A small rover's deck is a thin circuit board, which must not take the weight of a hand. One guard along each side does that; this is the right one. Datum: the middle of the deck's underside, x to the rear, y to the right, z up.

Requirements:
- Fixes to the deck with M3 screws at (x -88.6, y 25) and (80, 25). The deck's edge is at y = 28.5.
- At the rear screw a gearbox lug lies 2 mm below the deck, and the guard's fixing must fit between.
- An encoder disc turns 3.3 mm below the deck near the front screw.
- Takes 20 N from above at mid-length.
- With the rover on its back, parts 24.2 mm tall must stay off the table.
- Turning wheels start at y = 37; height is limited to z = 36.
- Gives a few M3 places for accessories.
- 1,000 a year.

A flat arch with two folded feet does the whole job in one piece of 5052 aluminium, laser-cut and bent with no mould. The 2 mm gap at the rear screw sets the sheet: 1.52 mm and a 0.5 mm washer fill it.

The inside bend radius equals the sheet, and the bend starts at the deck's edge, so the upright stands 1.5 mm clear of the board. Its outer face is at y = 31.5, well inside the wheels.

The arch rises 36 mm above the deck's underside, nearly 12 mm over the tallest part. The top band is 15 mm deep. Treated as a beam between the screws, it sees 20 x 169 / 4 = 845 N·mm, which gives about 18 MPa at the middle accessory hole. The window below the band saves weight and leaves the connectors in reach.

Three M3 holes sit along the top, 41 mm apart, and one at the nose.

CAD program (CadQuery, mm):

```python
"""Right rail. Here z counts from the floor: the deck's underside is at z = 40.3."""

import cadquery as cq

SHEET = 1.52  # thickness
BEND_R = SHEET
M3_HOLE = 3.2
WHEEL_R = 27
CASE_TOP = 11.3
BOARD_W = 57
SPACER_L = 2
EAR_Z = WHEEL_R + CASE_TOP
BOARD_Z = EAR_Z + SPACER_L
BOLT_Y = 25
RAIL_BOLT_X = -88.6
REAR_BOLT_X = 80
RAIL_Y = BOARD_W / 2 + BEND_R  # inner face
RAIL_TOP, RAIL_BAND, RAIL_CORNER_R = 76.3, 15, 5
RAIL_NOSE_Z, RAIL_ARCH_X, RAIL_WINDOW_X = 49.6, (-26.5, 59), (-24, 48)
RAIL_FEET, FOOT_Y = ((-94, -81), (66.5, 87.5)), 19
RAIL_HOLES = [(-89.2, 46.2), *[(-25 + 41 * k, RAIL_TOP - 5) for k in range(3)]]


def box_corners(x0, x1, y0, y1):
    return [(x0, y0), (x1, y0), (x1, y1), (x0, y1)]


RAIL_BEND_Z = BOARD_Z + BEND_R  # where the side's flat begins


def rail_side():
    """The arch above its two bends."""
    (front0, front1), (rear0, rear1) = RAIL_FEET
    corners = [(front0, RAIL_NOSE_Z), (RAIL_ARCH_X[0], RAIL_TOP), (RAIL_ARCH_X[1], RAIL_TOP)]
    window_z = RAIL_TOP - RAIL_BAND
    window = [(x, window_z) for x in RAIL_WINDOW_X]
    outline = [(front0, RAIL_BEND_Z), (front1, RAIL_BEND_Z), *window, (rear0, RAIL_BEND_Z), (rear1, RAIL_BEND_Z), *corners[::-1]]
    return (
        cq.Workplane("XZ", origin=(0, RAIL_Y, 0))
        .polyline(outline)
        .close()
        .extrude(-SHEET)
        .edges("|Y")
        .filter(lambda e: e.Center().z > RAIL_BEND_Z + 1 and abs(e.Center().z - window_z) > 1)
        .fillet(RAIL_CORNER_R)
        .edges("|Y")
        .filter(lambda e: abs(e.Center().z - window_z) < 0.01)
        .fillet(1.5)
        .pushPoints(RAIL_HOLES)
        .circle(M3_HOLE / 2)
        .cutBlind(-SHEET)
    )


def rail_feet():
    """The two feet beyond their bends."""
    feet = cq.Workplane("XY", origin=(0, 0, BOARD_Z))
    for x0, x1 in RAIL_FEET:
        feet = feet.polyline(box_corners(x0, x1, FOOT_Y, RAIL_Y - BEND_R)).close()
    return (
        feet.extrude(-SHEET)
        .edges("|Z and <Y")
        .fillet(2)
        .pushPoints([(RAIL_BOLT_X, BOLT_Y), (REAR_BOLT_X, BOLT_Y)])
        .circle(M3_HOLE / 2)
        .cutBlind(-SHEET)
    )


def make_right_rail():
    rail = rail_side()
    for x0, x1 in RAIL_FEET:
        bend = (
            cq.Workplane("XZ", origin=(0, RAIL_Y - BEND_R, 0))
            .polyline(box_corners(x0, x1, BOARD_Z - SHEET, BOARD_Z))
            .close()
            .revolve(90, (0, RAIL_BEND_Z, 0), (1, RAIL_BEND_Z, 0))
        )
        rail = rail.union(bend)
    return rail.union(rail_feet())


result = make_right_rail()
```
